- This part squeezes a rubber bung so that it grips and seals eight cables and hoses where they leave a robot's frame.
- Datum: the frame's machined face and the bung's centre.
- The bung is 64 mm across and 18 mm long; its seat is only 15 mm deep, so it stands 3 mm proud until it is squeezed.
- The lines pass through within a 45 mm circle and may not be chafed.
- The frame has four M5 threads on a 62 × 62 mm square round the centre.
- The flat face there is about 95 mm wide and 85 mm high.
- Dust and wash water outside.
- One per robot, 1,000 a year.

A flat plate is enough, because the seat's depth sets the squeeze: tightened until it lies on the frame, the plate presses the bung by 3 mm in 18, a sixth. Nobody has to judge a torque.

It is laser-cut from 4 mm S235, tumbled so that no sharp edge faces the cables, and zinc-plated. The middle hole is 52 mm. That leaves more than 3 mm round the lines and still covers a 6 mm wide ring of rubber on every side.

The outline is a 78 mm square with 8 mm corners. It puts 8 mm of plate outside each screw's centre and stays within the machined face. Four 5.5 mm holes take the screws.

The model, in build123d:

```python
"""Gland plate, drawn flat with y up.

The bung's centre is at x = 0, y = 348. The face at z = 4 lies on the robot's frame; the screw heads bear on the one at z = 0.
"""

import math
from typing import NamedTuple
from build123d import *

PITCH = {3: 0.5, 4: 0.7, 5: 0.8, 6: 1, 8: 1.25, 10: 1.5, 12: 1.75, 16: 2}
CLEARANCE = {3: 3.4, 4: 4.5, 5: 5.5, 6: 6.6, 8: 9, 10: 11, 12: 13.5, 16: 18.5}
HEAD = {3: 5.5, 4: 7, 5: 8.5, 6: 10, 8: 13, 10: 16, 12: 18, 16: 24}  # ISO 4762


class Wrap(list):
    """An outline drawn tight round circles (u, v, radius), anticlockwise."""


def box(u0, u1, v0, v1, r=0):
    return [(u0, v0, r), (u1, v0, r), (u1, v1, r), (u0, v1, r)]


def oblong(w, h, r=0, at=(0, 0)):
    return box(at[0] - w / 2, at[0] + w / 2, at[1] - h / 2, at[1] + h / 2, r)


def corners_of(w, h, at=(0, 0)):
    return [p[:2] for p in oblong(w, h, 0, at)]


def sign(way):
    return -1 if way[0] == "-" else 1


def point(axis, h, u=0, v=0):
    return Vector({"X": (h, u, v), "Y": (u, h, v), "Z": (u, v, h)}[axis[-1]])


def toward(way):
    return point(way, sign(way))


def lie(way, h, at=(0, 0), spin=0):
    """The place of a piece whose own z points that way."""
    return Location(Plane(point(way, h, *at), point(way, 0, 1, 0), toward(way))) * Rot(0, 0, spin)


class Bore(NamedTuple):
    way: str
    at: tuple
    d: float
    top: float
    floor: float
    cored: float = 0  # the diameter that is open before
    lead: float = 0


class Holes(NamedTuple):
    way: str
    points: list
    d: float
    top: float
    floor: float
    kind: str = "drill"  # or flat, ream, tap
    fine: float = 0

    @property
    def pitch(self):
        return self.fine or PITCH[self.d]

    @property
    def drill(self):
        """The drill's diameter, and the depth to which it cuts full size."""
        depth = abs(self.top - self.floor)
        if self.kind == "tap":
            return self.d - self.pitch, depth + 2 * self.pitch
        return (self.d - 0.2, depth + 0.5) if self.kind == "ream" else (self.d, depth)


class Screws(NamedTuple):
    """Socket screws whose heads point that way and bear at seat; they clamp grip."""
    d: int
    length: int
    way: str
    seat: float
    grip: float
    points: list

    def under(self, depth):
        return self.seat - sign(self.way) * depth

    def clear(self):
        return Holes(self.way, self.points, CLEARANCE[self.d], self.seat, self.under(self.grip + 1))

    def tapped(self, pitches=2):
        return Holes(self.way, self.points, self.d, self.under(self.grip), self.under(self.length + pitches * PITCH[self.d]), "tap")

    def sunk(self, depth, d=0):
        return Holes(self.way, self.points, d or HEAD[self.d] + 2, self.under(-depth), self.seat, "flat")

    def own(self, way, seat, points=None):
        """The same screws, in the frame of a round piece that they hold."""
        return self._replace(way=way, seat=seat, points=points or self.points)

    def places(self, sink=0):
        return [lie(self.way, self.under(sink), p) for p in self.points]


BUNG_AT = (0, 348)
BUNG_D = 64
BUNG_MOUTH = 52
BUNG_SEAT, GLAND_PLATE = Bore("+Y", BUNG_AT, BUNG_D, 58, 43, BUNG_MOUTH, 1), (78, 4)
GLAND_SCREWS = Screws(5, 16, "+Y", BUNG_SEAT.top + GLAND_PLATE[1], GLAND_PLATE[1], corners_of(62, 62, BUNG_AT))


def corner_circles(outline, inset):
    """The circle in each corner of an outline that is set in by inset; hollow corners have a negative radius."""
    if isinstance(outline, Wrap):
        return [(Vector(u, v), max(r - inset, 0.5)) for u, v, r in outline]
    if sum(a[0] * b[1] - a[1] * b[0] for a, b in zip(outline, outline[1:] + outline[:1])) < 0:
        outline = outline[::-1]
    circles = []
    for before, here, after in zip(outline[-1:] + outline[:-1], outline, outline[1:] + outline[:1]):
        at = Vector(*here[:2])
        a, b = (at - Vector(*before[:2])).normalized(), (Vector(*after[:2]) - at).normalized()
        side = math.copysign(1, a.cross(b).Z)
        r = side * max(here[2] - side * inset, min(here[2], 2)) if here[2:] and here[2] else 0
        circles.append((at + Vector(-a.Y - b.Y, a.X + b.X) * ((inset + r) / (1 + a.dot(b))), r))
    return circles


def drawn(outline, place, inset=0):
    """A face of lines and tangent arcs; place(u, v) lays it in space."""
    circles, edges = corner_circles(outline, inset), []
    pairs = list(zip(circles, circles[1:] + circles[:1]))
    normals = [math.atan2((d - c).Y, (d - c).X) - math.acos(max(-1, min(1, (r - s) / (d - c).length))) if (d - c).length > 1e-6 else None for (c, r), (d, s) in pairs]
    runs = [(pair, n) for pair, n in zip(pairs, normals) if n is not None]

    def rim(centre, r, angle):
        return place(centre.X + r * math.cos(angle), centre.Y + r * math.sin(angle))

    for (_, before), ((here, there), after) in zip(runs[-1:] + runs[:-1], runs):
        if here[1]:
            sweep = (after - before) % math.copysign(math.tau, here[1])
            edges.append(Edge.make_three_point_arc(*(rim(*here, before + sweep * k / 2) for k in range(3))))
        if (rim(*here, after) - rim(*there, after)).length > 1e-5:
            edges.append(Edge.make_line(rim(*here, after), rim(*there, after)))
    return Face(Wire(edges))


def sketch(axis, h, outline, inset=0):
    if len(outline) == 1:
        u, v, r = outline[0]
        return Face(Wire.make_circle(r - inset, Plane(point(axis, h, u, v), point(axis, 0, 1, 0), point(axis, 1))))
    return drawn(outline, lambda u, v: point(axis, h, u, v), inset)


def pad(axis, outline, start, end, mode=Mode.ADD):
    extrude(sketch(axis, start, outline), abs(end - start), point(axis, math.copysign(1, end - start)), mode=mode)


def plate(outline, thickness, *holes):
    """A flat piece with groups of holes (points, diameter)."""
    with BuildPart() as piece:
        pad("Z", outline, 0, thickness)
        for points, d in holes:
            with Locations(*points):
                Hole(d / 2)
    return piece.part


side, thickness = GLAND_PLATE

result = plate(oblong(side, side, 8, BUNG_AT), thickness, (GLAND_SCREWS.points, CLEARANCE[GLAND_SCREWS.d]), ([BUNG_AT], BUNG_MOUTH))
```
